This block holds the fixed end of a ball screw on the end of an axis base. x runs into the base from its end face, y from the centre, z from the underside.

- Screw axis: z 37. Two 40 x 12 bearing rings end at x 5, then a 32 x 7 seal. Thrust 3,825 N either way.
- Base: M8 threads at y ±76.5, z 33.5 and ±67, 8.5; 6 mm dowels, 7 proud, at ±72, 20.5. Its channel is open for y ±55 above z 10.
- Bearing retainer: 64 flange, x −32.8 to −22.5; four M5 on a 51 circle.
- Motor plate at x −33: M6 at y ±31, z 10 and 64; dowel at 20, 72.
- Buffers: M5 at x 14, y ±38, z 52.
- Strip clamp: M3 at x 6.5, y ±40, z 62.
- Three leads, plugs 9.5 x 4.4, pass from y −64, z 43 to below.
- Socket bracket below: M4 at x −24.5 and −8.5, y 51.
- 300 a year.

The bearings, seal and retainer need 45 mm along the screw, but only 33 mm lies in front of the base. So the block has a 14 mm nose that reaches into the channel, 92 mm wide and from z 14 to 62. The nose also carries the buffers and the strip clamp.

I mill it from 6061-T6 plate and anodise it. Bearing seat, seal seat and outline come from one set-up, which keeps them in line.

The bearing ring rests on the step from 40 to 32 mm. After 0.5 chamfers on step and ring that is about 340 mm², so peak thrust presses with 3,825 / 340 = 11 MPa. The retainer's flange stands 0.5 mm off the recess floor, so its four M5 screws press through the ring as well, with about 7 kN each if they are class 8.8 and fully tightened. Together that is at most (28,000 + 3,825) / 340 = 94 MPa, about a third of the plate's yield strength of 275 MPa.

A 65 mm recess, 11 deep, sinks the retainer below the motor plate. One base dowel enters a 6.03 hole and the other a slot of the same width pointing at it, so scatter in their spacing doesn't jam the block. The M8 heads are sunk 13 mm and keep 20 mm of metal under them. The lead duct is open to the base and 14 deep, and at 5.1 mm its narrowest leg passes a plug on edge.

CAD program (FreeCAD, mm):

```python
"""Drive block."""

import math
import FreeCAD as App
import Part
from FreeCAD import Vector

WIDTH = 170
SCREW_Z = 37
LEAD_IN = 0.5
SIDES = (-1, 1)
FORE = Vector(1, 0, 0)
AFT = Vector(-1, 0, 0)
UP = Vector(0, 0, 1)
DOWN = Vector(0, 0, -1)
PITCH = {3: 0.5, 4: 0.7, 5: 0.8, 6: 1, 8: 1.25}
CLEARANCE = {3: 3.4, 4: 4.5, 5: 5.5, 6: 6.6, 8: 9}
COUNTERBORE = {5: (9.5, 5.2), 6: (11, 6.5), 8: (14, 13)}
WALL_Z = 62
END_BOLTS = [(s * y, z) for s in SIDES for y, z in ((76.5, 33.5), (67, 8.5))]
END_DOWELS = [(s * 72, 20.5) for s in SIDES]
DOWEL_D = 6
DOWEL_DEPTH = 10
DOWEL_SLIP = 6.03
DOWEL_SLOT = 2  # the block sits on one base dowel by a reamed hole, and on the other by a slot of the same width
M3_THREAD = 6
BLOCK_T = 33
BLOCK_Z = 82
BLOCK_Y = 68.5
BLOCK_CHAMFER = 1
SHOULDER_Z = 42
NOSE_L, NOSE_Y, NOSE_Z, NOSE_R = 14, 46, 14, 3  # reaches into the channel
BEARING_D = 40
BEARING_X = 5
SEAL_D, SEAL_W, SEAL_LIP_D = 32, 7, 27
RETAINER_PCD = 51
RETAINER_ROOM_D = 65
RETAINER_ROOM = 11
RETAINER_THREAD = 12
RETAINER_HOLES = [(RETAINER_PCD / 2 * math.cos(math.radians(a)), RETAINER_PCD / 2 * math.sin(math.radians(a))) for a in range(0, 360, 90)]
BUFFERS = [(s * 38, 52) for s in SIDES]
BUFFER_THREAD = 9
DUCT_Y, DUCT_Z, DUCT_DEPTH, DUCT_R = (-55.1, -60.2, -66.8), (24, 38, 51), 14, 2.6  # takes the sensor leads down, and passes their plugs
PLATE_BOLTS, PLATE_THREAD = [(s * 31, SCREW_Z + e * 27) for s in SIDES for e in SIDES], 14
PLATE_DOWEL = (20, 72)
CLAMP_X = 6.5
CLAMP_SCREW_Y = 40
PANEL_SCREWS, PANEL_THREAD = [(x, 51, 0) for x in (-24.5, -8.5)], 8


def on_face(x, pattern):
    """A pattern of (y, z) on the face at x."""
    return [(x, y, z) for y, z in pattern]


def mirrored(half):
    """The corners of an outline that is symmetric about its second axis."""
    return half + [(-c[0], *c[1:]) for c in reversed(half)]


def outline(corners):
    """A face at x = 0 through corners (y, z) or (y, z, radius)."""
    points = [Vector(0, c[0], c[1]) for c in corners]
    bends = []
    for i, corner in enumerate(corners):
        p = points[i]
        if len(corner) == 2:
            bends.append((p,))
            continue
        radius = corner[2]
        back = (points[i - 1] - p).normalize()
        ahead = (points[(i + 1) % len(points)] - p).normalize()
        half = back.getAngle(ahead) / 2
        reach = radius / math.tan(half)
        middle = p + (back + ahead).normalize() * (radius / math.sin(half) - radius)
        bends.append((p + back * reach, middle, p + ahead * reach))
    edges = []
    for i, bend in enumerate(bends):
        edges.append(Part.LineSegment(bends[i - 1][-1], bend[0]).toShape())
        if len(bend) == 3:
            edges.append(Part.Arc(*bend).toShape())
    return Part.Face(Part.Wire(edges))


def oblong(u, v, radius):
    """The corners of a rounded rectangle between two pairs of limits."""
    return [(u[0], v[0], radius), (u[1], v[0], radius), (u[1], v[1], radius), (u[0], v[1], radius)]


def hole(part, points, way, d, depth, lead_in=0):
    for p in points:
        part = part.cut(Part.makeCylinder(d / 2, depth, Vector(*p), way))
        if lead_in:
            part = part.cut(Part.makeCone(d / 2 + lead_in, d / 2, lead_in, Vector(*p), way))
    return part


def tap_drill_depth(m, depth):
    return depth + 2 * PITCH[m]


def tapped(part, points, way, m, depth):
    part = hole(part, points, way, m, depth)
    return hole(part, points, way, m - PITCH[m], tap_drill_depth(m, depth))


def reamed(part, points, way, d, depth):
    """A dowel hole, with the pilot drill running 1 deeper."""
    part = hole(part, points, way, d, depth, 0.3)
    return hole(part, points, way, round(d) - 0.2, depth + 1)


def counterbored(part, points, way, m, through):
    part = hole(part, points, way, CLEARANCE[m], through)
    return hole(part, points, way, *COUNTERBORE[m])


def end_outline(half_width, height):
    return mirrored([(WIDTH / 2, 0, 0.5), (WIDTH / 2, SHOULDER_Z), (half_width, SHOULDER_Z), (half_width, height)])


def nose_outline():
    return oblong((-NOSE_Y, NOSE_Y), (NOSE_Z, WALL_Z), NOSE_R)


def duct_outline():
    (inner, leg, head), (low, high, top) = DUCT_Y, DUCT_Z
    return [(inner, -DUCT_DEPTH), (inner, top, DUCT_R), (head, top, DUCT_R), (head, high, DUCT_R), (leg, low, DUCT_R), (leg, -DUCT_DEPTH)]


def dowel_seats(part, way):
    """In the block's joint face. The slot points at the hole, and takes up the scatter of the dowels' spacing."""
    part = reamed(part, on_face(0, END_DOWELS[:1]), way, DOWEL_SLIP, DOWEL_DEPTH)
    centre = Vector(0, *END_DOWELS[1])
    y, r = DOWEL_SLOT / 2, DOWEL_SLIP / 2
    a, b = centre + Vector(0, -y, -r), centre + Vector(0, y, -r)
    c, d = centre + Vector(0, y, r), centre + Vector(0, -y, r)
    slot = Part.Wire([
        Part.LineSegment(a, b).toShape(),
        Part.Arc(b, centre + Vector(0, y + r, 0), c).toShape(),
        Part.LineSegment(c, d).toShape(),
        Part.Arc(d, centre + Vector(0, -y - r, 0), a).toShape(),
    ])
    part = part.cut(Part.Face(slot).extrude(way * DOWEL_DEPTH))
    mouth = [e for e in part.Edges if abs(e.CenterOfMass.x) < 1e-4 and (e.CenterOfMass - centre).Length < y + r]
    return part.makeChamfer(LEAD_IN, mouth)


outer = [(-BLOCK_T, 0, SCREW_Z)]
floor = RETAINER_ROOM - BLOCK_T

drive = outline(end_outline(BLOCK_Y, BLOCK_Z)).extrude(AFT * BLOCK_T)
for s in SIDES:
    corner = [(-BLOCK_T, s * WIDTH / 2), (BLOCK_CHAMFER - BLOCK_T, s * WIDTH / 2), (-BLOCK_T, s * (WIDTH / 2 - BLOCK_CHAMFER))]
    triangle = Part.makePolygon([Vector(x, y, 0) for x, y in corner + corner[:1]])
    drive = drive.cut(Part.Face(triangle).extrude(UP * SHOULDER_Z))
drive = drive.fuse(outline(nose_outline()).extrude(FORE * NOSE_L)).removeSplitter()
drive = hole(drive, outer, FORE, RETAINER_ROOM_D, RETAINER_ROOM, LEAD_IN)
drive = hole(drive, [(floor, 0, SCREW_Z)], FORE, BEARING_D, BEARING_X - floor, LEAD_IN)
drive = hole(drive, [(BEARING_X, 0, SCREW_Z)], FORE, SEAL_D, SEAL_W + LEAD_IN, LEAD_IN)
drive = hole(drive, outer, FORE, SEAL_LIP_D, BLOCK_T + NOSE_L)
drive = tapped(drive, [(floor, y, SCREW_Z + z) for y, z in RETAINER_HOLES], FORE, 5, RETAINER_THREAD)
drive = counterbored(drive, on_face(-BLOCK_T, END_BOLTS), FORE, 8, BLOCK_T)
drive = tapped(drive, on_face(-BLOCK_T, PLATE_BOLTS), FORE, 6, PLATE_THREAD)
drive = reamed(drive, on_face(-BLOCK_T, [PLATE_DOWEL]), FORE, DOWEL_D, DOWEL_DEPTH)
drive = dowel_seats(drive, AFT)
drive = tapped(drive, on_face(NOSE_L, BUFFERS), AFT, 5, BUFFER_THREAD)
drive = tapped(drive, [(CLAMP_X, s * CLAMP_SCREW_Y, WALL_Z) for s in SIDES], DOWN, 3, M3_THREAD - 1)
drive = drive.cut(outline(duct_outline()).extrude(AFT * DUCT_DEPTH))
drive = tapped(drive, PANEL_SCREWS, UP, 4, PANEL_THREAD)

result = drive.removeSplitter()
Part.show(result)
```
